The transformer of our sealing machine weighs 10 kg and stands in the middle of a thin sheet floor, 507.6 mm wide between the cabinet's side sheets. Design the member that carries one of its two feet and takes the load to the sides. There is one under the front foot and one, turned round, under the rear foot: 600 a year.

Take the line through the foot's two bolts as datum. The M6 bolts come up through the floor at 45 mm left and right of the centreline, into nuts in the foot. The foot is flat. It reaches 10 mm outward from the line, and 15 mm inward to the core. Outward, the floor is free for 25 mm.

The machine is rolled over thresholds, so allow three times the transformer's weight. The rear member also needs an upright face, turned away from the transformer, for an M5 earth stud 14 mm above the floor.

Three times 10 kg on two members is 147 N each, or 74 N a bolt. With the bolts 209 mm from the sides, that bends the member with 74 x 0.209 = 15 N m.

A sawn length of 25 x 25 x 3 mm S235 angle takes this at about 35 MPa, reckoned through a bolt hole, and sags some 0.2 mm without help from the floor. A flat strip of 25 x 3 mm would have 1/146 of its stiffness. Standard angle needs only a saw and a drill, and it welds to floor and sides. It is powder coated with the body.

It is 507.6 mm long, so it reaches both side sheets. One leg lies on the floor under the foot and has two 6.6 mm holes. The other stands up on the outer side, its inner face 14 mm from the bolt line and 4 mm from the foot's edge. Rolled angle has a root radius of 3.5 mm, which the program leaves out. With the leg only 0.5 mm from the foot, the foot's edge would ride up some 1.7 mm on that radius. At 4 mm the foot lies flat, 0.5 mm clear of it. The upright leg's outer face is the flat place for the earth stud, which is masked during coating.

The part in build123d (millimetres):

```python
"""Floor bearer. Stiffens the floor under a foot of the transformer."""

from build123d import *

WIDTH = 510
SKIN = 1.2
X_IN = WIDTH / 2 - SKIN  # inner face of a side
ANGLE_W, ANGLE_T = 25, 3
CLAMP_HOLE_X = 45
BEARER_HEEL = 17  # from the bolts to the upright leg's outer face; keeps the foot off the angle's root radius
CLEAR = {3: 3.4, 4: 4.5, 5: 5.5, 6: 6.6, 8: 9, 10: 11, 12: 13.5}
CUT = Mode.SUBTRACT
MIDDLE = [(0, 0)]


def block(x0, x1, y0, y1, z0, z1, mode=Mode.ADD):
    with Locations(((x0 + x1) / 2, (y0 + y1) / 2, (z0 + z1) / 2)):
        Box(abs(x1 - x0), abs(y1 - y0), abs(z1 - z0), mode=mode)


def boss(d, z0, z1, at=MIDDLE, on=Plane.XY, mode=Mode.ADD):
    with Locations(*[on.location * Pos(x, y, (z0 + z1) / 2) for x, y in at]):
        Cylinder(d / 2, abs(z1 - z0), mode=mode)


def drill(d, at=MIDDLE, z0=-2000, z1=2000, on=Plane.XY):
    boss(d, z0, z1, at, on, CUT)


with BuildPart() as bearer:
    block(-X_IN, X_IN, -BEARER_HEEL, ANGLE_W - BEARER_HEEL, 0, ANGLE_T)
    block(-X_IN, X_IN, -BEARER_HEEL, ANGLE_T - BEARER_HEEL, 0, ANGLE_W)
    drill(CLEAR[6], [(s * CLAMP_HOLE_X, 0) for s in (-1, 1)])

result = bearer.part
```
